A radio antenna, a strip of 26 × 12 × 0.8 mm, must stand upright at the end of a drone's arm, its middle at least 60 mm above the arm's axis, dry and with nothing around it that blocks 2.4 and 5.8 GHz. Measured from the rotor's axis, outward along the arm, the housing below offers a rim level with the arm's axis, from 1.5 to 33.5 mm and 29 mm wide, with holes for 2.2 mm tapping screws at 8 mm, 17.5 mm either side; a cable seal of 16.6 mm diameter enters on the arm's axis at the inner end, and a lamp 11 mm wide rises 12 mm above the axis at the outer end. It gets knocked in transport, and 40,000 are needed a year.

Metal or carbon fibre would screen the antenna, so the post is moulded in PC-ABS, which lets radio through and takes knocks.

It is a closed cup 84 mm high with 1.5 mm walls, open only at the foot, so rain finds no seam near the antenna. The section shrinks from 32 × 29 mm at the foot to about 13 × 19 mm near the top. That gives the most depth where a sideways knock bends it most, and lets a long core pull out.

A rib hangs 16 mm down from the roof, from wall to wall. The strip is bonded to it, with its middle about 69 mm above the axis.

The foot has a half-round arch of 8 mm radius, which closes on the cable seal with 0.3 mm of squeeze, and a notch for the lamp. A bead of silicone closes the joint along the rim and round the lamp. Two ears, 2 mm thick, take the screws outside the wall, so no screw hole opens into the dry space.

The part in CadQuery (millimetres):

```python
"""Antenna post."""

import math
import cadquery as cq

WALL = 1.8
COVE = WALL / 2
RIB_COVE = 0.5
HULL_DRAFT = 0.6
ARCH_R = 8
POST_SCREWS, POST_EAR_Y, POST_EAR_LONG = [(8, -17.5), (8, 17.5)], 16, 8.4
POST_ROWS = [(0, 1.5, 33.5, 14.6, 3, 8), (14, 2.2, 32.6, 14, 3, 8), (14.5, 2.7, 32.2, 13.5, 3, 7.6), (24, 4.8, 31, 12.2, 3, 7), (33, 6.3, 29.2, 11.2, 3, 6), (82, 10, 23, 9.6, 3, 4)]
POST_TOP = 84
RADOME_WALL = 1.5
POST_RIB_X = 17
POST_RIB_HALF = 11
LENS_HIGH = 12
LENS_HALF = 5.5
CLEAR_22 = 2.5


def slope(degrees):
    return math.tan(math.radians(degrees))


def post_section(row, inset=0):
    """A rounded rectangle at its height, moved in by inset."""
    z, x0, x1, half, inboard, outboard = row
    x0, x1, half = x0 + inset, x1 - inset, half - inset
    a, b = max(inboard - inset, 0.3), max(outboard - inset, 0.3)
    return (
        cq.Workplane("XY", origin=(0, 0, z))
        .moveTo(x0, half - a)
        .lineTo(x0, a - half)
        .tangentArcPoint((a, -a))
        .lineTo(x1 - b, -half)
        .tangentArcPoint((b, b))
        .lineTo(x1, half - b)
        .tangentArcPoint((-b, b))
        .lineTo(x0 + a, half)
        .tangentArcPoint((-a, -a))
        .close()
        .val()
    )


def loft(sections):
    return cq.Workplane(obj=cq.Solid.makeLoft(sections, True))


def block(row, z1, draft):
    """A rounded block from the row's height to z1 that narrows by its draft."""
    inset = abs(z1 - row[0]) * slope(draft)
    return loft([post_section(row), post_section((z1, *row[1:]), inset)])


def radome_form(rows, top):
    crown = post_section((top, *rows[-1][1:]), 1.2)
    return loft([*map(post_section, rows), crown])


def radome_room(rows, top, rib_x, rib_half):
    """The room round the rib that carries the antenna."""
    roof, tip = top - WALL, top - 18
    rib = block((roof + 0.2, rib_x, rib_x + 1.4, rib_half, 0.6, 0.6), tip, HULL_DRAFT)
    rib = rib.faces("<Z").edges().fillet(0.3)

    room = loft([post_section(row, RADOME_WALL) for row in (*rows[:-1], (roof, *rows[-1][1:]))])
    room = room.faces(">Z").edges().fillet(COVE)

    def at_rib_root(edge):
        """Where the rib meets the roof and the side walls."""
        c = edge.Center()
        beside_rib = rib_x - 0.1 < c.x < rib_x + 1.5 and c.z > tip - 0.1
        return beside_rib and (abs(c.y) > 5 or c.z > roof - 0.1)

    return room.cut(rib).edges().filter(at_rib_root).fillet(RIB_COVE)


# The hollow upright on the housing, with its two ears
post = radome_form(POST_ROWS, POST_TOP)
for x, y in POST_SCREWS:
    ear = block((0, x - 2.7, x + 2.7, POST_EAR_LONG / 2, 2.5, 2.5), 2, 2)
    post = post.union(ear.translate((0, math.copysign(POST_EAR_Y, y), 0)))
post = post.cut(radome_room(POST_ROWS, POST_TOP, POST_RIB_X, POST_RIB_HALF))

# Ways out for wires and lamp
wire_arch = (
    cq.Workplane("XY")
    .polyline([(-1, 0), (-1, ARCH_R), (5, ARCH_R), (5.5, 0)])
    .close()
    .revolve(360, (0, 0, 0), (1, 0, 0))
)
lens_notch = (
    cq.Workplane("XY", origin=(33.5, 0, 0))
    .rect(13 + 2 * 0.35, 2 * (LENS_HALF + 0.35))
    .extrude(LENS_HIGH, taper=1)
)
post = post.cut(wire_arch).cut(lens_notch)

screw_holes = cq.Workplane("XY").pushPoints(POST_SCREWS).circle(CLEAR_22 / 2).extrude(2)
post = post.cut(screw_holes)

result = post
```
